A long floor for a cable chain on top of a gantry beam.

- Datum: the chain's middle line and the floor's end at the chain's fixed end.
- Chain: 140 mm wide; its lower run lies along the floor for up to 2.4 m. With cables it loads each bay between supports with about 50 N.
- Supports: four, at 121, 846, 1,571 and 2,296 mm, each with two M4 threads at ±63 mm.
- Side walls stand along both edges, with 4 mm thick feet on the floor, fastened at the same points as the supports.
- The chain's fixed end is held by two M5 screws, 13 mm from the datum end, at ±63 mm.
- A small bracket for a sensor box hangs on the front edge with three M5 screws, at a place fitters may shift.
- The carriage's mast passes 97 mm in front of the middle line.
- Needed: 150 a year.

The piece has one section over 2,448 mm and is needed 150 times a year, about 370 m in all. An extruded 6063 section, sawn to length and drilled in a jig, fits that well and gives the slots for nothing.

It is 150 mm wide, so a 4 mm wall on each edge leaves 142 mm for the 140 mm chain. The front edge lies 75 mm from the middle, 22 mm clear of the passing mast.

The thickness of 20 mm gives room for a T-slot in each edge, with a 5.3 mm mouth. The sensor box's bracket can slide along it. Hollows between 3 mm skins save weight; 50 N over a 725 mm bay needs no more metal. Two further slots lie in the top and one in the underside.

At the supports, 4.5 mm holes let one long screw hold wall, floor and support together. Two M5 threads near the end take the chain's fixed end.

CAD program (CadQuery, mm):

```python
"""Trough base."""

import cadquery as cq

SIDES = (-1, 1)
CLEARANCE = {3: 3.4, 4: 4.5, 5: 5.5, 6: 6.6, 8: 9, 10: 11}
SLOT_MOUTH, SLOT_LIP, SLOT_WIDTH, SLOT_DEPTH = 5.3, 2, 11, 7.6
TROUGH_START, TROUGH_LENGTH, TROUGH_WIDTH, TROUGH_THICK = 112, 2448, 150, 20
TROUGH_ROWS = 63
SUPPORT_X = [205 + 725 * k for k in range(4)]
SUPPORT_SCREW_X = 28
END_LENGTH = 34
END_SCREW = 23
TROUGH_SCREW_X = [x + SUPPORT_SCREW_X - TROUGH_START for x in SUPPORT_X]
CHAIN_SCREW_X = 2 + END_LENGTH - END_SCREW


def patch(us, vs, radius=0):
    """A bar of the trough's length over a rectangle of the section."""
    bar = (
        cq.Workplane("YZ")
        .center(sum(us) / 2, sum(vs) / 2)
        .rect(abs(us[1] - us[0]), abs(vs[1] - vs[0]))
        .extrude(TROUGH_LENGTH)
    )
    return bar.edges("|X").fillet(radius) if radius else bar


def t_slot(mouth, angle):
    """A T-slot that runs inward from its mouth at the angle."""
    return (
        patch((0, SLOT_LIP + 1), (-SLOT_MOUTH / 2, SLOT_MOUTH / 2))
        .union(patch((SLOT_LIP, SLOT_DEPTH), (-SLOT_WIDTH / 2, SLOT_WIDTH / 2), 0.5))
        .rotate((0, 0, 0), (1, 0, 0), angle)
        .translate((0, *mouth))
    )


half = TROUGH_WIDTH / 2
slots = [((s * half, TROUGH_THICK / 2), 90 + 90 * s) for s in SIDES]
slots += [((s * 46, TROUGH_THICK), -90) for s in SIDES]
slots += [((0, 0), 90)]

part = patch((-half, half), (0, TROUGH_THICK), 1.5)
for mouth, angle in slots:
    part = part.cut(t_slot(mouth, angle))
for s in SIDES:
    part = part.cut(patch((s * 8.5, s * 37.5), (3, TROUGH_THICK - 3), 3))
    part = part.cut(patch((s * 40.5, s * 57), (3, 9.5), 2))
part = part.cut(cq.Workplane("YZ").center(0, 13.5).circle(3).extrude(TROUGH_LENGTH))

top = cq.Workplane("XY", origin=(0, 0, TROUGH_THICK))
part = (
    part.copyWorkplane(top)
    .pushPoints([(x, s * TROUGH_ROWS) for x in TROUGH_SCREW_X for s in SIDES])
    .hole(CLEARANCE[4])
    .copyWorkplane(top)
    .pushPoints([(CHAIN_SCREW_X, s * TROUGH_ROWS) for s in SIDES])
    .hole(5)
)

result = part
```
